A crate clamp's air cylinder stands on two angle feet in front of a beam. Each foot needs a seat on the beam: two per clamp, 80 a year.
- The beam has two parallel 30 mm square tubes, their outer edges 77 mm above and below its centreline. The seat lies across their front faces.
- The foot's back lies 10 mm in front of those faces.
- The foot is 4 mm thick, 35 mm wide along the beam and 80 mm high. Two M8 x 12 screws hold it, 40 mm above and 20 mm below the centreline, 23 mm from the cylinder's end.
- The cylinder pulls 1,400 N along the beam, on an axis 50 mm in front of the seats. The two screw rows are 201 mm apart.
- Screws must go in from the front, as the back can't be reached. Indoors.

The pull acts 50 mm in front of the seats, so it tries to tip the cylinder: 1,400 N x 50 mm over 201 mm is about 350 N, in or out, at each seat. A flat strip of S235 across both tubes carries that easily. Over 124 mm between the tubes' centres it sees 11 Nm, or 16 MPa.

The strip is 10 mm thick, which puts the foot at its set distance. It also gives room for the thread: after the 4 mm foot, the M8 screws reach 8 mm in and stay inside the plate.

It is 154 mm long, from edge to edge of the beam, and 40 mm wide, a little more than the foot. The screws sit in the middle of that width, so the foot juts 3 mm past the seat's edge toward the cylinder, which does no harm at this load. The outline is laser cut. The two M8 holes, at +40 and -20 mm, are drilled and tapped after welding, so that the pairs on both seats line up with the cylinder.

The part in build123d (millimetres):

```python
"""Foot seat, lying on its back: x runs along the beam, y up from the beam's centreline, z forward from the tubes' front faces."""

from build123d import *

FRAME_HALF = 77
SEAT_T, SEAT_W = 10, 40
CLAMP_CYLINDER = (63, 77, 60, 155, 20)
CLAMP_Z = 10


def holes(points, d):
    """Round holes in the open sketch."""
    with Locations(*points):
        Circle(d / 2, mode=Mode.SUBTRACT)


def plate(w, h, t, *patterns, r=0):
    """A centred plate with patterns of (points, hole diameter)."""
    with BuildPart() as part:
        with BuildSketch():
            RectangleRounded(w, h, r) if r else Rectangle(w, h)
            for points, d in patterns:
                holes(points, d)
        extrude(amount=t)
    return part.part


FOOT_SCREWS = [CLAMP_Z + s * CLAMP_CYLINDER[2] / 2 for s in (-1, 1)]

result = plate(SEAT_W, 2 * FRAME_HALF, SEAT_T, ([(0, z) for z in FOOT_SCREWS], 8))
```
